- Holds a V-shaped ball deflector below the front frame of a range robot.
- Datum: the ground.
- Frame: a cross beam, 40 mm square, from 360 to 400 mm height. The stalk fixes to its rear face.
- Deflector: folded 3 mm steel, from 88 to 132 mm height, point forward, each wing swept back 16°. The stalk fixes inside the fold. Rubber blades on the steel's front reach 55 mm lower, to 33 mm height, and give way to the ground.
- Load: 1 kN rearward at the deflector's mid-height of 110 mm, without lasting bend. Under the machine's full shove of 1.5 kN the stalk may bend, but must not break off.
- Grass, mud and water.
- One per machine, 200 a year.

The load acts 250 mm below the beam's lower edge, so the stalk sees 250 N m there. A solid round bar of 22 mm has a section modulus of 1,045 mm³, which gives 239 MPa. S235 would yield, so the bar is S355, with about 345 MPa at this size. It starts to bend at 1.4 kN, and being ductile it bends rather than snaps.

A round bar also suits the fold: it touches both wings along a line whatever their angle, and leaves a groove on each side for the weld.

The bar is sawn to 300 mm and needs no other work. It runs from 94 to 394 mm height, so it overlaps the deflector by 38 mm and the beam by 34 mm, and its ends stay 6 mm inside the edges to leave room for the weld.

The part in CadQuery (millimetres):

```python
"""Deflector stalk. The origin is its middle, 244 mm above the ground, and x points up."""

import cadquery as cq

TUBE = (40, 40, 3)
T = TUBE[0]
STRUT_D = 22
LOOP_Z = 380
DEFLECTOR_Z = (33, 132)
BLADE_FREE = 55

STALK_Z = (DEFLECTOR_Z[0] + BLADE_FREE + 6, LOOP_Z + T / 2 - 6)


def make_deflector_stalk():
    length = STALK_Z[1] - STALK_Z[0]
    return cq.Workplane("YZ").circle(STRUT_D / 2).extrude(length / 2, both=True)


result = make_deflector_stalk()
```
